Swinging body of a tilting rotary table. It carries the platen and its worm drive between two cheeks.

Datum: platen axis at machine-table level; x forward, y sideways, z up.
- **Platen:** rests at z 205 on a ring within 169 to 198 mm radius. Its worm wheel, 367 mm across, turns at z 130 to 160.
- **Spindle bush:** 80 mm outside, z 85 to 184, flange below.
- **Worm sleeve:** 62 mm, parallel to y at x 203.5, z 148.5, from y −81 out past y 228.
- **Trunnions:** axis x −115, z 130; flanges at y ±217 with 36 mm pilots.
- **Tilt sector:** bolts to a face at y 155, at the rear lower corner, and reaches to y 195.
- **Base:** top at z 40; its gear cover rises to z 83 at x −6 to 54, y 152 to 208. The body tilts 90 degrees, rear edge down.
- **Tilt stops:** level, a bolt head under the body at x 185, y 0, z 85; upright, two M8 stops in the rear face at y −164 and 153, z 188.
- **Platen clamp and pointer:** both stand at z 205. The clamp shoe has an M10 screw at x 222, y −60; the pointer's rail spans 219 to 243 mm radius, from −4 to 18.7 degrees off x.
- **Sleeve clamp and stops:** from above, a 22 mm cotter at x 236.5, y 141, an M12 stop at x 199.5, y 185.5 and an M8 mesh screw at x 177, y 190.5.
- **Loads:** 5 kN down on the platen, 780 Nm about the tilt axis, 300 Nm about the platen's.
- Coolant and chips. 120 a year.

A deep, closed body with crossing bores calls for a cored casting. GJL-300 is stiff, damps vibration and can be scraped for the platen's way. The mould parts level with the worm sleeve, with 1 degree of draft each way.

- **Cavity:** 187 mm radius, 3.5 mm clear of the wheel. Its top edge forms the way's inner edge.
- **Floor and hub:** the floor is 20 mm thick. A hub of 58 mm radius leaves 18 mm of wall round the bush, which is held over 99 mm of height.
- **Rear heel:** a square lower corner would swing at about 98 mm from the tilt axis, but the base is only 90 mm below it. The heel is therefore rounded to 56 mm.
- **Sector notch:** cut into the rear corner, so the sector bolts to solid iron.
- **Way:** a groove for a felt ring keeps chips out.

All seats are cut on one mill, since the way, bush, sleeve and trunnion axes must agree. Drilled oil ways feed the bearings and the worm.

The part in build123d (millimetres):

```python
"""Housing."""

from math import asin, cos, degrees, pi, radians, sin, sqrt, tan
from typing import NamedTuple
from build123d import *

UP, DOWN, RIGHT, LEFT, BACK, FRONT = (0, 0, 1), (0, 0, -1), (1, 0, 0), (-1, 0, 0), (0, 1, 0), (0, -1, 0)
STANDING = (Align.CENTER, Align.CENTER, Align.MIN)
PITCH = {3: 0.5, 5: 0.8, 6: 1, 8: 1.25, 10: 1.5, 12: 1.75, 16: 2, 20: 2.5}  # ISO 261, coarse
DRAFT, POCKET_DRAFT, STOCK = 1, 2, 4  # sand castings
CAST_BREAK = 1
CAST_BEVEL = STOCK + CAST_BREAK  # on the pattern


class Holes(NamedTuple):
    """Like holes: mouths, direction, size and depth; fit is drill, ream or tap; sink is a counterbore, cone a countersink."""
    name: str
    places: list
    along: tuple
    d: float
    depth: float
    fit: str = "drill"
    through: bool = False
    sink: tuple = ()
    cone: float = 0
    fine: float = 0
    pitch = property(lambda h: h.fine or PITCH.get(h.d, 0))


class Gearing(NamedTuple):
    """A right-hand worm and its wheel: normal module, 20 degrees pressure angle; throat is the depth of the rim's hollow, if it has one."""
    module: float
    starts: int
    teeth: int
    worm_d: float
    worm_length: float
    width: float
    backlash: float
    throat: float = 0.6
    helix = property(lambda g: degrees(asin(g.starts * g.module / g.worm_d)))
    pitch = property(lambda g: pi * g.module / cos(radians(g.helix)))
    lead = property(lambda g: g.starts * g.pitch)
    radius = property(lambda g: g.teeth * g.pitch / (2 * pi))
    rim = property(lambda g: g.radius + g.module + g.throat)
    centres = property(lambda g: g.radius + g.worm_d / 2)
    worm_tip_d = property(lambda g: g.worm_d + 2 * g.module)
    worm_root_d = property(lambda g: g.worm_d - 2.5 * g.module)

    def root(g, z):
        """Radius of the wheel's root, z from its middle."""
        return g.centres - sqrt((g.worm_d / 2 + 1.25 * g.module) ** 2 - z ** 2)


def polar(r, angle, *z):
    return (r * cos(radians(angle)), r * sin(radians(angle)), *z)


def circle_of(r, count, z, start=0):
    return [polar(r, start + 360 * k / count, z) for k in range(count)]


def oil_point(name, mouth, along, length, d=3):
    """The seat of a small ball oiler, and its way to what it feeds."""
    return [Holes(f"Oiler of the {name}", [mouth], along, SMALL_OILER[0], SMALL_OILER[1] + 2, "ream"), Holes(f"Oil way to the {name}", [mouth], along, d, length, through=True)]


TILT = Gearing(module=3, starts=1, teeth=54, worm_d=36, worm_length=50, width=30, backlash=0.12, throat=1.5)
TOP = 260
WAY = 205
DECK = 203
BELLY = 85
PIVOT_X, PIVOT_Z = -115, 130
WORM_X, WORM_Z, THROW = 200, 145, 3.5  # the sleeve's axis lies THROW outside and THROW above the worm's
SLEEVE_X, SLEEVE_Z = WORM_X + THROW, WORM_Z + THROW
TILT_Y = 180
SMALL_OILER = (6, 7)
BUSH_D = 80
HUB_TOP = 184
BUSH_OIL_Z = 95
PAD_Y = 217
CHEEK_Y = 235
PILOT_D = 36
PILOT_H = 8
TRUNNION_SCREW_R = 33
OILER_D, OILER_H = 10, 11.5  # DIN 3410 F
SECTOR_T = TILT.width + 10
NOTCH_X = -152
NOTCH_TOP = 178
NOTCH_Y = TILT_Y + TILT.width / 2 - SECTOR_T
SECTOR_X, SECTOR_SCREW_ZS, SECTOR_DOWEL_Z = -168, (104, 140), 122
STOP_YS = (-164, 153)
STOP_Z = 188
STOP_SEAT_X = -196
OIL_CAP_D = 14
SLEEVE_D = 62
SLEEVE_TAIL = -81
BOSS_Y = 228
COTTER_AT = (236.5, 141)
COTTER_D = 22
COTTER_FLOOR = 130
HEAD_OIL_Y = 172
STOP_AT = (SLEEVE_X - 4, 185.5)
STOP_HEAD = (27, 4)
MESH_AT = (177, 190.5)
SLEEVE_SEAT_L = BOSS_Y - SLEEVE_TAIL + 3  # leaves a room for oil behind the tail bush
CLAMP_R = 230
CLAMP_ANGLE = -15
SHOE_R = 18
SHOE_HEEL = (249, 254)
SHOE_DOWEL_R = 208
SHOE_DOWEL_D = 8
CLAMP_D = 10
RAIL_R = 231
RAIL_W = 24
RAIL_H = 12
RAIL_ENDS = (-4, 18.7)
GUIDE_DEPTH = 3
POINTER_SCREW = 7
RAIL_HOLES = [Holes("Screws", [polar(RAIL_R, a, RAIL_H - GUIDE_DEPTH) for a in (1, 13)], DOWN, 5.5, RAIL_H - GUIDE_DEPTH, through=True, sink=(9.5, 5.5)),
              Holes("Thumb screw", [polar(RAIL_R, POINTER_SCREW, RAIL_H - GUIDE_DEPTH)], DOWN, 6, RAIL_H - GUIDE_DEPTH, "tap", True)]
HOUSING_OUTLINE = [(-199, -PAD_Y - STOCK, 8), (-30, -PAD_Y - STOCK, 8), (-14, -205, 8), (90, -205, 200), (190, -140, 200), (251, -76, 30), (251, 204, 12),
                   (239, 204, 0), (239, BOSS_Y + STOCK, 8), (161, BOSS_Y + STOCK, 8), (157, 206, 4), (-14, 206, 8), (-30, PAD_Y + STOCK, 8), (-199, PAD_Y + STOCK, 8)]
EDGE_R, HEEL_R, WAY_R, CAVITY_R, CAVITY_FLOOR, HUB_R, CLAMP_BOSS = 4, 52, 203, 187, 105, 58, (23, 209)
CORED_CORNERS, CORED_HEIGHT = [(-176, -178, 25), (10, -178, 25), (160, -20, 25), (160, 180, 25), (-138, 180, 25), (-138, 60, 25), (-176, 0, 25)], 70
WIPER_RS = (194, 198)
WIPER_SEAT = 3.5
OIL_CAP_AT, DECK_OILER_AT, SPOT_Z = (-178.5, STOP_YS[1]), (-147, 176), DECK - 2
WICK_AT = (-sqrt((sum(WIPER_RS) / 2) ** 2 - STOP_YS[1] ** 2), STOP_YS[1], WAY - WIPER_SEAT)
WICK_D = 3
SUMP_AT = (90, -100, BELLY)  # spent oil is let out here
OIL_POINTS = [oil_point("worm", (WORM_X + 10, -20, WAY), DOWN, 29), oil_point("tail bush", (WORM_X - 3, SLEEVE_TAIL - 1, DECK), DOWN, 27),
              oil_point("head bush", (251, HEAD_OIL_Y, SLEEVE_Z), LEFT, 18), oil_point("spindle", (0, -204.2, BUSH_OIL_Z), BACK, 166, 5)]
HOUSING_HOLES = [
    *[Holes("Trunnion screws", [(PIVOT_X + x, s * PAD_Y, PIVOT_Z + z) for x, z, _ in circle_of(TRUNNION_SCREW_R, 4, 0, 45)], (0, -s, 0), 12, 23, "tap") for s in (-1, 1)],
    *[Holes("Trunnion dowels", [(PIVOT_X, s * PAD_Y, PIVOT_Z + k * TRUNNION_SCREW_R) for k in (-1, 1)], (0, -s, 0), 10, 17, "ream") for s in (-1, 1)],
    Holes("Sector screws", [(SECTOR_X, NOTCH_Y, z) for z in SECTOR_SCREW_ZS], FRONT, 10, 22, "tap"),
    Holes("Sector dowel", [(SECTOR_X, NOTCH_Y, SECTOR_DOWEL_Z)], FRONT, 10, 22, "ream"),
    Holes("Upright stops", [(STOP_SEAT_X - 4, y, STOP_Z) for y in STOP_YS], RIGHT, 8, 18, "tap", sink=(18, 4)),
    Holes("Oil well of the wick", [(STOP_SEAT_X, STOP_YS[1], STOP_Z)], RIGHT, 6.8, WICK_AT[0] + WICK_D - STOP_SEAT_X),
    Holes("Wick", [WICK_AT], DOWN, WICK_D, WICK_AT[2] - STOP_Z, through=True),
    Holes("Oil cap", [(*OIL_CAP_AT, DECK)], DOWN, OIL_CAP_D, 20, "ream", sink=(22, 2)),
    Holes("Oiler", [(*DECK_OILER_AT, DECK)], DOWN, OILER_D, OILER_H + 1, "ream"),
    Holes("Oil way to the sector", [(*DECK_OILER_AT, DECK)], (-0.28, 0, -0.96), 4, 32, through=True),
    *[h for point in OIL_POINTS for h in point],
    Holes("Drain plug", [SUMP_AT], UP, 10, CAVITY_FLOOR - BELLY, "tap", True, fine=1),
    Holes("Clamp screw", [polar(CLAMP_R, CLAMP_ANGLE, WAY)], DOWN, CLAMP_D, 21, "tap"),
    Holes("Shoe dowel", [polar(SHOE_DOWEL_R, CLAMP_ANGLE, WAY)], DOWN, SHOE_DOWEL_D, 15, "ream"),
    Holes("Rail screws", [(x, y, WAY) for x, y, _ in RAIL_HOLES[0].places], DOWN, 5, 11, "tap"),
    Holes("Cotter", [(*COTTER_AT, CLAMP_BOSS[1])], DOWN, 10, CLAMP_BOSS[1] - COTTER_FLOOR + 18, "tap", sink=(COTTER_D, CLAMP_BOSS[1] - COTTER_FLOOR)),
    Holes("Sleeve stop", [(*STOP_AT, DECK)], DOWN, 12, 29, "tap", True, sink=(STOP_HEAD[0] + 1, DECK - SPOT_Z)),
    Holes("Mesh screw", [(*MESH_AT, DECK)], DOWN, 8, DECK - SLEEVE_Z, "tap", True)]


def turn(outside, bore=None):
    """Revolves an outside and its bore about z."""
    inner = bore or [(0, outside[0][1]), (0, outside[-1][1])]
    with BuildSketch(Plane.XZ, mode=Mode.PRIVATE) as section:
        Polygon(*outside, *inner[::-1], align=None)
    revolve(section.sketch, Axis.Z)


def turned(outside, bore=None, *holes):
    with BuildPart() as piece:
        turn(outside, bore)
        drill(*holes)
    return piece.part


def drill(*groups):
    for h in groups:
        with Locations(*[Plane(p, z_dir=h.along) for p in h.places]):
            Cylinder(h.d / 2, h.depth, align=STANDING, mode=Mode.SUBTRACT)
            if h.fit == "tap" and not h.through:
                Cylinder((h.d - h.pitch) / 2, h.depth + 3 * h.pitch, align=STANDING, mode=Mode.SUBTRACT)
            if h.sink:
                Cylinder(h.sink[0] / 2, h.sink[1], align=STANDING, mode=Mode.SUBTRACT)
            if h.cone:
                Cone(h.cone / 2, 0, h.cone / 2, align=STANDING, mode=Mode.SUBTRACT)


def block(low, high, mode=Mode.SUBTRACT):
    with Locations(low):
        Box(*(b - a for a, b in zip(low, high)), align=Align.MIN, mode=mode)


def break_edges(edges):
    """Chamfers straight edges of a casting, each given by its start and end."""
    for start, end in edges:
        run = Vector(end) - Vector(start)
        with BuildSketch(Plane(start, z_dir=run), mode=Mode.PRIVATE) as section:
            RegularPolygon(CAST_BREAK, 4)
        extrude(section.sketch, run.length, mode=Mode.SUBTRACT)


def rounded(corners):
    """A polygon of (x, y, corner radius)."""
    with BuildSketch(mode=Mode.PRIVATE) as shape:
        Polygon(*[c[:2] for c in corners], align=None)
        for x, y, r in corners:
            if r:
                fillet(shape.vertices().sort_by_distance((x, y))[0], r)
    return shape.sketch


def arc_band(inner, outer, start, end):
    with BuildSketch(mode=Mode.PRIVATE) as shape:
        with BuildLine():
            a, b = (CenterArc((0, 0), r, start, end - start) for r in (outer, inner))
            Line(a @ 0, b @ 0)
            Line(a @ 1, b @ 1)
        make_face()
    return shape.sketch


def housing_body():
    """The outside of the casting, drafted both ways from the parting."""
    parting, sole = Plane.XY.offset(SLEEVE_Z), BELLY - STOCK
    with BuildPart() as body:
        outline = parting * rounded(HOUSING_OUTLINE)
        extrude(outline, SLEEVE_Z - sole, taper=DRAFT)
        mirror(about=parting, mode=Mode.REPLACE)
        extrude(outline, DECK - SLEEVE_Z, taper=DRAFT)
        fillet(body.edges().group_by(Axis.Z)[-1], EDGE_R)
        chamfer(body.edges().group_by(Axis.Z)[0], CAST_BEVEL)
        for at, r, top in (((0, 0), WAY_R, WAY + STOCK), (COTTER_AT, *CLAMP_BOSS)):
            foot, head = (r - tan(radians(DRAFT)) * abs(z - SLEEVE_Z) for z in (sole + CAST_BEVEL, top))
            with Locations(at):
                add(turned([(foot - CAST_BEVEL, sole), (foot, sole + CAST_BEVEL), (r, SLEEVE_Z), (head, top)]))
        with BuildSketch(Plane.XY.offset(DECK - 1)):  # pad under the rail and the clamp shoe
            add(arc_band(CAVITY_R, RAIL_R + RAIL_W / 2 + 1, CLAMP_ANGLE, RAIL_ENDS[1] + 0.5))
        extrude(amount=WAY + STOCK - DECK + 1, dir=UP, taper=DRAFT)
        with BuildSketch(Plane.XY.offset(DECK - 1)):
            with Locations(polar(SHOE_HEEL[1] - SHOE_R, CLAMP_ANGLE)):
                Circle(SHOE_R + 1)
        extrude(amount=WAY + STOCK - DECK + 1, taper=DRAFT)
        for side, bevel in enumerate((CAST_BEVEL, CAST_BREAK)):  # the way with its pads, and the clamp boss
            chamfer(body.faces().group_by(Axis.Z)[-1].sort_by(Axis.X)[side].edges(), bevel)
        with BuildSketch(Plane.XZ):  # the heel is rounded to swing clear of the base
            add(rounded([(-WAY_R - 0.5, sole - 0.5, HEEL_R + STOCK), (300, sole - 0.5, 0), (300, TOP, 0), (-WAY_R - 0.5, TOP, 0)]))
        extrude(amount=CHEEK_Y + STOCK, both=True, mode=Mode.INTERSECT)
        with BuildSketch(Plane.XY.offset(sole)):  # the sector's notch is cast as far as the parting
            with Locations((NOTCH_X - STOCK, NOTCH_Y + STOCK)):
                RectangleRounded(80, 80, 8, align=(Align.MAX, Align.MIN))
        extrude(amount=SLEEVE_Z - sole - 1, taper=POCKET_DRAFT, mode=Mode.SUBTRACT)
    return body.part


def housing_core(prints=1):
    """The room for the wheel, the spindle and the sleeve, and in the corners."""
    top, hub, r = WAY + STOCK + prints, HUB_TOP + STOCK, BUSH_D / 2 - STOCK
    with BuildPart() as core:
        with BuildSketch(Plane.XZ):
            add(rounded([(0, BELLY - STOCK - prints, 0), (r, BELLY - STOCK - prints, 0), (r, hub, 0), (HUB_R, hub, 4), (HUB_R, CAVITY_FLOOR, 10),
                         (CAVITY_R, CAVITY_FLOOR, 20), (CAVITY_R, top, 0), (0, top, 0)]))
        revolve(axis=Axis.Z)
        with BuildPart() as corners:
            extrude(Pos(Z=CAVITY_FLOOR + 5) * rounded(CORED_CORNERS), CORED_HEIGHT)
            fillet(corners.edges().filter_by(Plane.XY), 8)
            Cylinder(2 * HUB_R, TOP, align=STANDING, mode=Mode.SUBTRACT)
        with Locations(Plane((SLEEVE_X, SLEEVE_TAIL + STOCK, SLEEVE_Z), z_dir=BACK)):
            Cylinder(SLEEVE_D / 2 - STOCK, BOSS_Y - SLEEVE_TAIL + prints, align=STANDING)
    return core.part


SECTOR_NOTCH = [(NOTCH_TOP, -WAY_R - 20, 0), (NOTCH_TOP, NOTCH_X, 6), (BELLY + 10, NOTCH_X, 0), (BELLY - 20, NOTCH_X + 30, 0), (BELLY - 20, -WAY_R - 20, 0)]  # z, x


def notch_edges():
    """Start and end of the open edges of the sector's notch."""
    x = HOUSING_OUTLINE[0][0]
    return [((x, NOTCH_Y, PIVOT_Z), (x, NOTCH_Y, NOTCH_TOP)), ((x, NOTCH_Y, NOTCH_TOP), (x, PAD_Y, NOTCH_TOP))]


with BuildPart() as housing:
    add(housing_body())
    add(housing_core(), mode=Mode.SUBTRACT)
    block((-300, -PAD_Y, BELLY), (300, BOSS_Y, TOP), Mode.INTERSECT)
    block((-300, PAD_Y, 0), (0, 300, TOP))
    block((-300, -300, WAY), (WAY_R + 4, 300, TOP))
    block((0, -300, WAY), (300, 100, TOP))
    with BuildSketch(Plane.XY.offset(HUB_TOP)):
        Circle(HUB_R + 2)
    with BuildSketch(Plane.XY.offset(WAY - WIPER_SEAT)):
        Circle(WIPER_RS[1])
        Circle(WIPER_RS[0], mode=Mode.SUBTRACT)
    with BuildSketch():
        Circle(BUSH_D / 2)
    extrude(amount=TOP, mode=Mode.SUBTRACT)
    with BuildSketch(Plane.ZX.offset(NOTCH_Y)):
        add(rounded(SECTOR_NOTCH))
    extrude(amount=PAD_Y - NOTCH_Y, mode=Mode.SUBTRACT)
    with Locations(Plane((SLEEVE_X, BOSS_Y, SLEEVE_Z), z_dir=FRONT)):
        Cylinder(SLEEVE_D / 2, SLEEVE_SEAT_L, align=STANDING, mode=Mode.SUBTRACT)
    with Locations(*[Plane((PIVOT_X, s * PAD_Y, PIVOT_Z), z_dir=(0, -s, 0)) for s in (-1, 1)]):
        Cylinder(PILOT_D / 2, PILOT_H + 1, align=STANDING, mode=Mode.SUBTRACT)
    drill(*HOUSING_HOLES)
    break_edges(notch_edges())

result = housing.part
```
